Four corner posts carry a steel frame with transformers and regulators, about 145 kg, which hangs from a tank's cover in oil at up to 85 °C. Measured up from the post's foot, two 30 mm angle rails along the frame's sides end against the post at 0 to 30 and 232 to 262 mm, cross members lie against its end face at the same heights, and a 30 × 6 mm hanger from the cover lies flat on its side face, with M8 bolts at 382 and 407 mm, 16 mm in from the frame's corner; the cover's underside is at 506 mm. Until the hangers are on, the frame is lifted by shackles with 10 mm pins at the posts' tops, and any two must hold it: 145 × 9.81 / 2 = 711 N each. We build 800 posts a year and want one part for all four corners.

The post needs two flat faces at right angles, one for the hanger and one for the cross members, and an inside corner in which the rails end. A 30 × 30 × 3 mm angle in S235 has all three. Its inside corner is drawn sharp, but a rolled angle has a radius of 5 mm there, so the rails' ends must be rounded to 5 mm where they meet it. It is sawn to 447 mm, drilled and welded into the frame; inside the oil tank it stays bare.

Both legs get the same holes. Corners of a frame are mirror images, so a post with one drilled leg would need a left and a right version. With both drilled, one part turned by 90 degrees fits anywhere.

The two 9 mm holes take the hanger's M8 bolts. The 12 mm shackle eye sits 20 mm above the upper one, which leaves 9.5 mm of steel between them and 14 mm above the eye. Tearing out there takes 711 / (2 × 14 × 3) = 8.5 MPa, so with plumb slings strength does not decide the section. Slings that lean by 45 degrees would also pull each eye sideways with 711 N, 165 mm above the upper rail, and bend the post (section modulus 650 mm³) with at least 711 × 165 / 650 = 180 MPa. That is too near the 235 MPa at which S235 yields, so the frame must be lifted from a spreader that keeps the slings plumb. The top ends 59 mm below the cover.

CAD program (build123d, mm):

```python
"""Frame post. Its side is bolted to a hanger; until then a shackle goes in its eye. Both legs are drilled alike, so it fits any corner."""

from build123d import *

CLEAR = {3: 3.4, 4: 4.5, 5: 5.5, 6: 6.6, 8: 9, 10: 11, 24: 24.5}
HANGER_BOLT_Z = (455, 480)
LEG, LEG_T = 30, 3
LOW_RAIL_Z = 103
FRAME_TOP_Z, SLING_HOLE, SLING_HOLE_IN = 520, 12, (16, 20)  # from the post's heel and from its top
FRAME_POST_H = FRAME_TOP_Z - LOW_RAIL_Z + LEG
CUT = Mode.SUBTRACT


def outline(*points):
    """A sketch through corners (u, v), or (u, v, radius) where rounded."""
    with BuildSketch() as sketch:
        Polygon(*[p[:2] for p in points], align=None)
        for u, v, radius in [p for p in points if len(p) == 3]:
            fillet(sketch.vertices().sort_by_distance((u, v, 0))[0], radius)
    return sketch.sketch


def discs(diameter, at=((0, 0),)):
    with BuildSketch() as sketch:
        with Locations(*at):
            Circle(diameter / 2)
    return sketch.sketch


def angle_section(leg, u=1, v=1):
    """Equal angle with its heel at the origin and its legs toward u and v."""
    return outline(*[(a * u, b * v) for a, b in ((0, 0), (leg, 0), (leg, LEG_T), (LEG_T, LEG_T), (LEG_T, leg), (0, leg))])


def pad(sketch, start, end, axis="Z", mode=Mode.ADD):
    """Extrudes the sketch along an axis, in the part that is being built."""
    low, high = sorted((start, end))
    plane = {"X": Plane.YZ.offset(low), "Y": Plane.XZ.offset(-high), "Z": Plane.XY.offset(low)}[axis]
    extrude(plane * sketch, high - low, dir=plane.z_dir, mode=mode)


def pocket(sketch, start, end, axis="Z"):
    pad(sketch, start, end, axis, CUT)


with BuildPart() as post:
    pad(angle_section(LEG), 0, FRAME_POST_H)
    for axis in "XY":
        pocket(discs(SLING_HOLE, [(SLING_HOLE_IN[0], FRAME_POST_H - SLING_HOLE_IN[1])]), 0, LEG_T, axis)
        pocket(discs(CLEAR[8], [(SLING_HOLE_IN[0], z - LOW_RAIL_Z + LEG) for z in HANGER_BOLT_Z]), 0, LEG_T, axis)

result = post.part
```
